A prosthetic thumb bends by walking its motor's worm round a gear that normally stands still. This part holds the gear on the thumb's carrier and lets it slip at 4.5 Nm, before the teeth break.

All positions are along the thumb's axis, from the gear's mid plane:
- Carrier: a steel cheek from −5.9 to −2.3 mm with a 5.0 mm square hole. An M1.6 set screw comes in at −4.2 mm, square to the axis. It must reach the axle and hold it.
- Axle: 2.97 mm, right through.
- Gear: 4.2 mm wide, its tooth gaps 5.4 mm from the axis. Its bore will be ground to suit this part, and it should be able to follow 0.2 mm of wear.
- Three disc springs, 5.2 mm inside, press the gear toward the carrier with 920 N. Whatever tightens them will be made to suit.
- The thumb's ears stand at ±6.0 mm.

Friction is 0.12 in grease. Sweat may get in. 300 a year.

Slip at 4.5 Nm from 920 N is the hard part. A flat face at a radius of 3.8 mm would hold only 0.12 × 920 × 3.8 = 0.42 Nm. A 1:5 cone wedges the gear and multiplies that by ten, to 4.2 Nm, and the springs' own rubbing adds the rest.

- The cone narrows from 8.0 mm at −2.3 mm to 7.16 mm at +1.9 mm. It starts 0.2 mm beyond the gear's face, which leaves the travel for wear.
- Toward the carrier a 5.02 mm square presses into the cheek. A 1.7 mm cross hole lets the set screw through to the axle.
- On the other side a 5 mm stub carries an M5 × 0.5 thread. Two flats, 4.3 mm apart, key a washer so that slipping springs cannot turn the nut. Its hollow core of about 8 mm² takes the 920 N at 115 MPa.
- The whole is 11.8 mm long, 0.1 mm short of each ear.

It is turned from 420 stainless, hardened, then ground in the bore, on the cone and on the square.

CAD program (build123d, mm):

```python
"""Thumb cone. Along Z, hollow for the thumb's axle: a square for the carrier, the wheel's cone, and the nut's thread with two flats. Drawn at its finished size: stock, here 0, is what grinding takes off each side of the cone and the square."""

import math
from build123d import *

CUT = Mode.SUBTRACT
Y = Vector(0, 1, 0)
M16 = 1.6
PIN_EDGE = 0.2
GAP = 0.1
AXLE_EDGE = 0.3
CONE_TAPER = 0.2
TAKE_UP = 0.2
THUMB_WHEEL_W = 4.2
THUMB_CONE_D, THUMB_CONE_X = 8.0, (-THUMB_WHEEL_W / 2 - TAKE_UP, THUMB_WHEEL_W / 2 - TAKE_UP)
TENON = 5.0
TENON_D = 6.8
STUB_D = 5.0
STUB_FLATS = 4.3
STUB_THREAD = 3.3
EAR_X = (6.0, 8.0)
THUMB_AXLE_D = 3.0
AXLE_SCREW = -4.2
SQUARE_GRIP = 0.02


def boss(at, way, d, length, mode=Mode.ADD):
    add(Solid.make_cylinder(d / 2, length, Plane(at, z_dir=way)), mode=mode)


def hole(at, way, d, depth, sink=0.0, point=False):
    """A hole from at along way, with a 90 degree countersink or a drill point."""
    boss(at, way, d, depth, CUT)
    if sink:
        add(Solid.make_cone(sink / 2, d / 2, (sink - d) / 2, Plane(at, z_dir=way)), mode=CUT)
    if point:
        add(Solid.make_cone(d / 2, 0, d / 2 * math.tan(math.radians(20)), Plane(Vector(at) + way * depth, z_dir=way)), mode=CUT)


def outline(*points, mode=Mode.ADD):
    turn = sum(a[0] * b[1] - a[1] * b[0] for a, b in zip(points, points[1:] + points[:1]))
    Polygon(*(points if turn > 0 else points[::-1]), align=None, mode=mode)


def turned(profile):
    """A piece of revolution about Z from (diameter, z) corners."""
    with BuildPart() as part:
        with BuildSketch(Plane.XZ):
            outline(*[(d / 2, z) for d, z in profile])
        revolve(axis=Axis.Z)
    return part.part


def chamfered(d, z0, z1, edge):
    """The corners of a round from z0 to z1 with both edges broken."""
    return [(d - 2 * edge, z0), (d, z0 + edge), (d, z1 - edge), (d - 2 * edge, z1)]


def rod(profile):
    return turned([(0, profile[0][1]), *profile, (0, profile[-1][1])])


def cone(d, start, *places):
    """The corners of a clutch cone that narrows from d at start."""
    return [(d - CONE_TAPER * abs(z - start), z) for z in places]


def thumb_cone_profile(stock=0.0):
    end, seat = EAR_X[0] - GAP, cone(THUMB_CONE_D + 2 * stock, THUMB_CONE_X[0], *THUMB_CONE_X)
    return [*chamfered(TENON_D, -end, 0, AXLE_EDGE)[:2], (TENON_D, THUMB_CONE_X[0]), *seat, (STUB_D, THUMB_CONE_X[1]), *chamfered(STUB_D, 0, end, PIN_EDGE)[2:]]


stock = 0.0

end = EAR_X[0] - GAP
with BuildPart() as part:
    add(rod(thumb_cone_profile(stock)))
    with BuildSketch(Plane.XY.offset(-end)):
        Circle(TENON_D)
        Rectangle(*[TENON + SQUARE_GRIP + 2 * stock] * 2, mode=CUT)
    extrude(amount=end + THUMB_CONE_X[0], mode=CUT)
    with BuildSketch(Plane.XY.offset(STUB_THREAD)):
        Circle(STUB_D)
        Rectangle(STUB_FLATS, STUB_D + 1, mode=CUT)
    extrude(amount=end, mode=CUT)
    Hole(THUMB_AXLE_D / 2)
    hole((0, 0, AXLE_SCREW), Y, M16 + GAP, TENON)

result = part.part
```
